The electronics at the back of a robot arm's large joint need a removable lid that keeps out sanding dust.

Heights are from the rear face of the joint's housing, positive outward:

- The housing is 150 mm across. Its rear face has four M3 threads on a 141 mm circle, at 45°, 135° and so on.
- Its bore is 131 mm down to −4.2, where a ledge narrows it to 128.4. The bore's mouth has a bevel 0.5 wide and 1 deep.
- An O-ring of 128 x 2 goes in on the lid, stands just above that ledge and must be squeezed all round.
- A circuit board of 90 mm diameter carries parts and leads. Keep the space free up to 30 mm.
- A cloth cover lies over the joint; stay below 45 mm.
- No load but a hand's push. The board warms the air inside.
- 300 a year, removed only for service.

A shallow round lid with a sealing lip suits moulding, and ABS stands the dust and the hand's push. Walls are about 2.3 mm, thinning to under 1.5 at the end of the lip, with 1.1° of draft inside and out.

The top stands 34 mm above the housing, which leaves 31.7 inside for the board and its leads. A 3 mm flange matches the housing's 150 mm and takes four 3.4 mm holes. There is room for the screw heads beside the dome.

The lip enters the bore with 0.2 mm of play. Below −1.5 it steps in to a radius of 64.05, so the O-ring has 1.45 mm between lip and bore and is squeezed by 0.55, or 27.5 %. The housing's ledge forms the other side of the groove. With a step in place of a closed groove there is no undercut, and the tool opens straight.

The model, in CadQuery:

```python
"""Joint cap 32. The housing's rear face lies at z = 124, and +z points outward."""

import cadquery as cq

BRAKE_H = 18
SPACER_H = 12

# One size of arm joint. Its z runs from the output face of the reducer, at the joint's other end, toward the lid.
d, rear = 150, 124
gear, stack = 44, 40
can_end = gear + 16 + stack
brake_z = can_end + 7
board = brake_z + BRAKE_H + 2 + SPACER_H
top = board + 19
cap_circle, rear_bore = d - 9, d - 19
CLEAR = {3: 3.4, 4: 4.5, 5: 5.5, 6: 6.6, 8: 9, 10: 11, 12: 13.5}


def outline(points):
    """A face through corners (u, v) or (u, v, radius)."""
    corners = [p[:2] for p in points]
    face = cq.Sketch().polygon(corners + corners[:1])
    for p in points:
        if len(p) > 2:
            corner = cq.selectors.NearestToPointSelector((p[0], p[1], 0))
            face = face.reset().vertices(corner).fillet(p[2])
    return face.reset()


def turned(points):
    """Revolves a half section about z."""
    return cq.Workplane("XZ").placeSketch(outline(points)).revolve(360, (0, 0, 0), (0, 1, 0))


def cap_room():
    r = rear_bore / 2 - 2.9
    return turned([(0, rear - 5), (r, rear - 5), (r - 0.7, top - 2.3, 4), (0, top - 2.3)])


r, lip = d / 2, rear_bore / 2 - 0.2
cap = turned([
    (0, top),
    (lip - 1.1, top, 6.3),
    (lip - 0.5, rear + 3, 1),
    (r, rear + 3),
    (r, rear),
    (lip, rear, 0.6),
    (lip, rear - 1.5),
    (lip - 1.25, rear - 1.5, 0.6),
    (lip - 1.3, rear - 4.5),
    (lip - 1.7, rear - 5),
    (0, rear - 5),
]).cut(cap_room())

screw_holes = (
    cq.Workplane("XY", origin=(0, 0, rear + 3))
    .polarArray(cap_circle / 2, 45, 360, 4)
    .circle(CLEAR[3] / 2)
    .extrude(-3)
)

result = cap.cut(screw_holes)
```
